- Right half of the outer wall of an indoor robot's base; slides on from the right.
- Datum: floor between the drive wheels; x forward, y left, mm.
- Base plates end in tangent arcs, R200 at nose and tail, then R375, with R575 at the side. The wall clears them by 3 to 4; its outside is at x = 407 and y = -280.
- Top flush with a deck at z = 330; floor gap at least 25.
- Rear panel: face at x = -386, M4 threads at y = -72, z = 70, 180, 300; a switch on it reaches y = -60.4.
- Openings: lidar view, z 223 to 258, back to x = 103; trim groove, z 184 to 200, to x = 170; nose panel, z 62 to 175, 152 round from the nose; side cover 52 x 173 at x = 0, z = 132.5.
- Behind the wall: 60 fan (-105, -270, 262); air inlet (62, -277, 262); two speakers, 63 apart (-257, -217, 259); 50 mm stop-button cup (-92, -273, 182).
- 200 a year.

The wall curves one way only, so it can be cut flat and rolled. I use 1.52 mm DC01, laser-cut with all its openings, rolled to arcs of 205, 380 and 580 mm, and flanged at the rear. Its inside then clears the plates by 3.5 mm. It runs from z = 32 to 330.

The rear flange ends at y = -62, just outside the switch. Its three holes are 5.5 mm for M4, so the seams can be set at assembly.

Fan and inlet share one pattern of slots, 23 x 2 mm at a 5.5 mm pitch: five columns of eleven at the fan and two at the inlet. The 2 mm height keeps fingers out. Each speaker has twelve 1.6 mm slots within a 53 mm circle. The stop button's hole is 50.5 mm.

Between groove and lidar slot only 23 mm of sheet remains, and between groove and nose panel 9 mm. These strips are too soft alone and need ribs welded behind them.

The model, in FreeCAD:

```python
"""Right shell."""

import math
import FreeCAD as App
import Part
from FreeCAD import Vector

SKIN_T = 1.52
LOOSE = 5.5  # hole for an M4 screw where a cover's seams are set at assembly
SKIRT_Z = 32
DECK_Z = 330
NOSE_X, HALF_W, REAR_X = 407, 280, -387.5
NOSE_R, SHOULDER_R, SIDE_R = 205, 380, 580
NOSE_GAP = 1  # between the halves
REAR_OPEN = 62  # half the opening between the rear flanges
SLOT_END, SLOT_Z, SLOT_TOP = 441, 223, 258
GROOVE_END = 372
GROOVE_Z = 192
GROOVE_H = 16
VENT_L, VENT_H, VENT_STEP, VENT_RISE, VENT_ROWS, VENT_Z = 23, 2, 27.5, 5.5, 11, 262.5
OUTLET_S, OUTLET_COLUMNS, INLET_S, INLET_COLUMNS = 650, 5, 482, 2
GRILLE_S, GRILLE_APART, GRILLE_Z, GRILLE_D, GRILLE_SLOT, GRILLE_RISE, GRILLE_ROWS = -812, 63, 259, 53, 1.6, 4.4, 12
COVER_W, COVER_H, COVER_Z = 52, 173, 132.5
FLANGE_SCREW_Y, FLANGE_SCREW_Z = 72, (70, 180, 300)
NOSE_END, NOSE_Z, NOSE_H, NOSE_CORNER = 152, 118.5, 113, 15
STOP_S = -637
STOP_Z = 182
CUP_THREAD = 50
SIDES = (-1, 1)  # right, left


def oval_arcs():
    """The five tangent arcs of the left side, from the nose back: centre, radius, first and last angle, first station."""
    p, q, run, rise = SHOULDER_R - NOSE_R, SIDE_R - SHOULDER_R, NOSE_X - NOSE_R, SIDE_R - HALF_W
    span, slope = math.hypot(run, rise), math.atan2(rise, run)
    a = slope - math.acos((p * p + span * span - q * q) / (2 * p * span))
    b = slope + math.acos((q * q + span * span - p * p) / (2 * q * span))
    x, y = run - p * math.cos(a), -p * math.sin(a)
    arcs, station = [], 0
    for arc in (((run, 0), NOSE_R, 0, a), ((x, y), SHOULDER_R, a, b), ((0, -rise), SIDE_R, b, math.pi - b), ((-x, y), SHOULDER_R, math.pi - b, math.pi - a), ((-run, 0), NOSE_R, math.pi - a, math.pi)):
        arcs.append((*arc, station))
        station += arc[1] * (arc[3] - arc[2])
    return arcs


ARCS = oval_arcs()
SIDE_S = (ARCS[2][4] + ARCS[3][4]) / 2  # the station over the drive wheel


def arc_at(s):
    return [arc for arc in ARCS if arc[4] <= abs(s)][-1]


def heading(s):
    """The angle of the outward normal at a station, in radians."""
    _, radius, first, _, station = arc_at(s)
    return math.copysign(first + (abs(s) - station) / radius, s)


def on_rim(s, inset=0):
    (x, y), radius, *_ = arc_at(s)
    a = heading(s)
    return Vector(x + (radius - inset) * math.cos(a), math.copysign(1, s) * y + (radius - inset) * math.sin(a), 0)


def facing(s, z):
    """A placement that is tangent to the oval: y up, z outward."""
    a = heading(s)
    turn = App.Rotation(Vector(-math.sin(a), math.cos(a), 0), Vector(0, 0, 1), Vector(math.cos(a), math.sin(a), 0), "ZXY")
    return App.Placement(on_rim(s) + Vector(0, 0, z), turn)


def placed(shape, placement):
    return shape.transformed(placement.toMatrix())


def spans(first, last):
    """A stretch of the rim, split where the radius changes."""
    stations = [first, *sorted(s for arc in ARCS[1:] for s in (arc[4], -arc[4]) if first < s < last), last]
    return list(zip(stations, stations[1:]))


def rim_edges(first, last, inset):
    return [Part.Arc(on_rim(a, inset), on_rim((a + b) / 2, inset), on_rim(b, inset)).toShape() for a, b in spans(first, last)]


def line(start, end):
    return Part.LineSegment(start, end).toShape()


def make_face(edges):
    """A face inside edges that are listed in order round it."""
    return Part.Face(Part.Wire(edges))


def rear_station(inset):
    """Where the rim, set in so far, meets the rear flat."""
    (x, _), radius, first, _, station = ARCS[-1]
    return station + radius * (math.acos((REAR_X + inset - x) / (radius - inset)) - first)


def oval(inset, corner):
    """The base's outline, set in from the shell's outside, with rounded rear corners."""
    end = rear_station(inset + corner)
    centre = on_rim(end, inset + corner)  # of the left corner's arc
    middle = (heading(end) + math.pi) / 2
    x, y = centre.x + corner * math.cos(middle), centre.y + corner * math.sin(middle)
    right, left = [Vector(REAR_X + inset, side * centre.y, 0) for side in SIDES]
    return make_face([
        *rim_edges(-end, end, inset),
        Part.Arc(on_rim(end, inset), Vector(x, y, 0), left).toShape(),
        line(left, right),
        Part.Arc(right, Vector(x, -y, 0), on_rim(-end, inset)).toShape(),
    ])


def band(first, last, outer, inner):
    """A strip along the rim between two stations and two insets; its ends are square to the rim."""
    return make_face([
        *rim_edges(first, last, outer),
        line(on_rim(last, outer), on_rim(last, inner)),
        *reversed(rim_edges(first, last, inner)),
        line(on_rim(first, inner), on_rim(first, outer)),
    ])


def band_solid(end, reach, z, high):
    return band(-end, end, -reach, reach).translated(Vector(0, 0, z)).extrude(Vector(0, 0, high))


def upright_slot(high, wide, reach):
    """A slot along y, centred on the origin, that reaches so far each way along z."""
    r, y = wide / 2, (high - wide) / 2
    edges = [
        line(Vector(r, -y, -reach), Vector(r, y, -reach)),
        Part.Arc(Vector(r, y, -reach), Vector(0, y + r, -reach), Vector(-r, y, -reach)).toShape(),
        line(Vector(-r, y, -reach), Vector(-r, -y, -reach)),
        Part.Arc(Vector(-r, -y, -reach), Vector(0, -y - r, -reach), Vector(r, -y, -reach)).toShape(),
    ]
    return make_face(edges).extrude(Vector(0, 0, 2 * reach))


def rounded_end(high, r, side, reach):
    """Half of an upright slot, on one side of the y axis."""
    top, y, d = high / 2, high / 2 - r, r * math.sqrt(0.5)
    edges = [
        line(Vector(0, -top, -reach), Vector(0, top, -reach)),
        Part.Arc(Vector(0, top, -reach), Vector(side * d, y + d, -reach), Vector(side * r, y, -reach)).toShape(),
        line(Vector(side * r, y, -reach), Vector(side * r, -y, -reach)),
        Part.Arc(Vector(side * r, -y, -reach), Vector(side * d, -y - d, -reach), Vector(0, -top, -reach)).toShape(),
    ]
    return make_face(edges).extrude(Vector(0, 0, 2 * reach))


def nose_opening(z, length, high, ends):
    """An opening round the nose, whose walls are square to the sheet; ends is the width of the slot that rounds each end."""
    end, reach = (length - ends) / 2, 5 * SKIN_T
    opening = band_solid(end, reach, z - high / 2, high)
    return opening.multiFuse([placed(rounded_end(high, ends / 2, side, reach), facing(side * end, z)) for side in SIDES])


def row(count, step, middle=0):
    return [middle + (k - (count - 1) / 2) * step for k in range(count)]


def vent_stations():
    return row(OUTLET_COLUMNS, VENT_STEP, OUTLET_S) + row(INLET_COLUMNS, VENT_STEP, INLET_S)


def centred_box(length, high, reach, y):
    return Part.makeBox(length, high, 2 * reach, Vector(-length / 2, y - high / 2, -reach))


def vent_column(reach):
    return [centred_box(VENT_L, VENT_H, reach, y) for y in row(VENT_ROWS, VENT_RISE)]


def grille(reach):
    return [centred_box(round(2 * math.sqrt((GRILLE_D / 2) ** 2 - z * z)), GRILLE_SLOT, reach, z) for z in row(GRILLE_ROWS, GRILLE_RISE)]


side = -1

through = 3 * SKIN_T
height = DECK_Z - SKIRT_Z
outside = oval(0, 2 * SKIN_T).extrude(Vector(0, 0, height))
inside = oval(SKIN_T, SKIN_T).extrude(Vector(0, 0, height))
shell = outside.cut(inside).translated(Vector(0, 0, SKIRT_Z))
shell = shell.common(Part.makeBox(3 * NOSE_X, 2 * HALF_W, height, Vector(-1.5 * NOSE_X, side * (HALF_W + NOSE_GAP / 2) - HALF_W, SKIRT_Z)))
shell = shell.cut(Part.makeBox(through, 2 * REAR_OPEN, height, Vector(REAR_X - through / 2, -REAR_OPEN, SKIRT_Z)))

for end, z, high in ((SLOT_END, SLOT_Z, SLOT_TOP - SLOT_Z), (GROOVE_END, GROOVE_Z - GROOVE_H / 2, GROOVE_H)):
    shell = shell.cut(band_solid(end, through, z, high))
shell = shell.cut(nose_opening(NOSE_Z, 2 * NOSE_END, NOSE_H, 2 * NOSE_CORNER))

holes = [placed(upright_slot(COVER_H, COVER_W, through), facing(side * SIDE_S, COVER_Z))]
for s in vent_stations():
    holes += [placed(vent, facing(side * s, VENT_Z)) for vent in vent_column(through)]
for s in row(2, GRILLE_APART, GRILLE_S):
    holes += [placed(slot, facing(s, GRILLE_Z)) for slot in grille(through)]
holes.append(placed(Part.makeCylinder(CUP_THREAD / 2 + 0.25, 2 * through, Vector(0, 0, -through)), facing(STOP_S, STOP_Z)))
for z in FLANGE_SCREW_Z:
    holes.append(Part.makeCylinder(LOOSE / 2, 2 * through, Vector(REAR_X - through, side * FLANGE_SCREW_Y, z), Vector(1, 0, 0)))
shell = shell.cut(holes)

result = shell.removeSplitter()
Part.show(result)
```
